In a telescopic boom, each moving steel tube bears upward at its tail on the roof of the tube around it, across a gap of 4 mm, and slides 800 mm at up to 48 mm/s. Eight pads on top of each tail carry this, in two rows of four at 35 mm spacing, each located by a 12 mm hole through the tube's 6 mm wall; the worst load is about 28 kN on the eight. Another tube may slide just inside that wall, grease and grit get in, and with two moving tubes a boom the yearly need is 960.

At 3.5 kN a pad, plain acetal is enough, and it slides on painted steel without scoring it. A head 24 mm across has a flat face of 22 mm, so the pressure is 3.5 kN / 380 mm² = 9 MPa. It also leaves 11 mm between neighbours in the row.

The head is 3.8 mm thick, which gives 0.2 mm of play in the 4 mm gap. Its rim is chamfered by 1 mm so that it rides over grit and weld marks instead of scraping.

A peg of 12.08 mm presses into the 12 mm hole. It is 5 mm long and stops 1 mm short of the wall's inner face, clear of anything that slides inside. No screw is needed, since the surrounding tube keeps the pad in its hole. Each pad is turned in one piece from bar; 960 a year would not repay a mould.

CAD program (CadQuery, mm):

```python
"""Top pad."""

import cadquery as cq

BOOM_WALL = 6
GAP = 4
PAD_PLAY = 0.2
TOP_PAD_D = 24
TOP_PAD_PEG = 12


d = TOP_PAD_D
hole = TOP_PAD_PEG
gap = GAP

peg, r, h = hole / 2 + 0.04, d / 2, gap - PAD_PLAY

result = (
    cq.Workplane("XZ")
    .polyline([
        (0, 1 - BOOM_WALL),
        (peg - 0.5, 1 - BOOM_WALL),
        (peg, 1.5 - BOOM_WALL),
        (peg, 0),
        (r, 0),
        (r, h - 1),
        (r - 1, h),
        (0, h),
    ])
    .close()
    .revolve(360, (0, 0), (0, 1))
)
```
